The avionics on top of a survey drone's hub need a cover against blown snow and rotor wash, from −25 to +35 °C. Datum: hub centre on the flat plate's upper face, nose toward −y.

It must clear:
- a flight controller, 64 x 42 x 20 mm high, centred at (0, 22);
- two sensors, 34 x 27 mm, centred at (±18, −58), with their tops at 30 mm;
- mast feet outside, which begin at y = −143 and y = +90.

It must fit:
- M3 nuts in the plate at (±28, −130.5) and (±77, 54);
- three leads that leave along y at (8, −124), (30, 75) and (−30, 75), 7 mm above the plate. Their plugs are already connected when the cover goes on. Each lead sits in a rubber seal 8.6 mm wide with a round top, which wants about 0.6 mm of squeeze across.

Number needed: 40 a year.

A light shell at 40 a year suits vacuum forming: one male tool, and 1.5 mm PC-ABS, which stays tough in the cold.

Forming asks for draft and soft edges. The skirt leans in by 2 mm over its 19 mm of height, and the creases are rounded. Above it the sides slope in to a flat top at 40 mm, which leaves 8.5 mm over the sensors. The creases have a radius of 3.5 mm on the tool, which gives 5 mm on the cover's outside. I keep the top level and the flanks plain. A roof that falls toward the nose, or steps in the front flanks, would cut through the rounded creases and leave sharp outer edges; the sheet would thin over them and could crack there in the cold. Nothing that the cover must clear calls for either.

A 10 mm flange runs all round, from y = −135 to +86, so it stays clear of the mast feet and takes the four screws.

The leads' plugs rule out closed holes. I mill three slots, 8 mm wide, that are open to the rim and end in a half-round 11 mm up. The cover comes straight down over the leads, and each slot squeezes its seal by 0.3 mm a side.

CAD program (CadQuery, mm):

```python
"""Top cover."""

import math
import cadquery as cq

CLEAR = {2.2: 2.5, 2.9: 3.2, 3: 3.4, 4: 4.5, 5: 5.5}
COVER_PLAN = [(40, -125), (88, -55), (88, 36), (46, 76)]  # its right half
COVER_SKIRT, COVER_H, COVER_INSET, COVER_WALL, COVER_FLANGE = 19, 40, 28, 1.5, 10
COVER_SCREWS = [(-28, -130.5), (28, -130.5), (-77, 54), (77, 54)]
COVER_EXITS = [(8, -124), (30, 75), (-30, 75)]  # a slot for each GNSS lead, open to the rim, so that no plug has to pass
EXIT_W = 8
EXIT_Z = 7
EXIT_T = 5
Z = cq.Vector(0, 0, 1)


def outline(corners, radius):
    """A sketch through (x, y) corners, all rounded."""
    return cq.Sketch().polygon(corners + corners[:1]).vertices().fillet(radius).reset()


def inset(corners, by):
    """The corners of a convex, anticlockwise outline, moved inward."""
    moved = []
    for a, b, c in zip(corners[-1:] + corners, corners, corners[1:] + corners[:1]):
        n, m = (Z.cross(cq.Vector(*q) - cq.Vector(*p)).normalized() for p, q in ((a, b), (b, c)))
        corner = cq.Vector(*b) + (n + m) * (by / (1 + n.dot(m)))
        moved.append((corner.x, corner.y))
    return moved


def cover_form(by):
    """The top cover's solid form, by so much inside its skin."""
    plan = COVER_PLAN + [(-x, y) for x, y in reversed(COVER_PLAN)]
    lean = math.atan2(COVER_INSET - 2, COVER_H - COVER_SKIRT)
    levels = [(0, by, 16), (COVER_SKIRT - by * 0.4, 2 + by, 14), (COVER_H - by, COVER_INSET + by * math.tan(math.pi / 4 - lean / 2), 10)]
    sections = [outline(inset(plan, inward), radius - by).moved(cq.Location(cq.Vector(0, 0, z))) for z, inward, radius in levels]
    return (
        cq.Workplane("XY")
        .placeSketch(*sections)
        .loft(ruled=True)
        .edges()
        .filter(lambda e: e.BoundingBox().zlen < 0.01 and e.Center().z > 1)
        .fillet(5 - by)  # the form is not cut after this: the sheet would thin over the sharp edges
    )


def cover_rim():
    plan = COVER_PLAN + [(-x, y) for x, y in reversed(COVER_PLAN)]
    return outline(inset(plan, -COVER_FLANGE), 16 + COVER_FLANGE)


skin, room = cover_form(0), cover_form(COVER_WALL)
cover = cq.Workplane("XY").placeSketch(cover_rim()).extrude(COVER_WALL).union(skin).cut(room)
cover = cover.cut(cq.Workplane("XY").pushPoints(COVER_SCREWS).circle(CLEAR[3] / 2).extrude(COVER_WALL))

lead_exit = cq.Sketch().rect(EXIT_W, 2 * EXIT_Z + EXIT_W).vertices().fillet(EXIT_W / 2 - 0.01).reset()
for x, y in COVER_EXITS:
    cover = cover.cut(cq.Workplane("XZ", origin=(x, y, 0)).placeSketch(lead_exit).extrude(COVER_FLANGE + EXIT_T, both=True))

result = cover
```
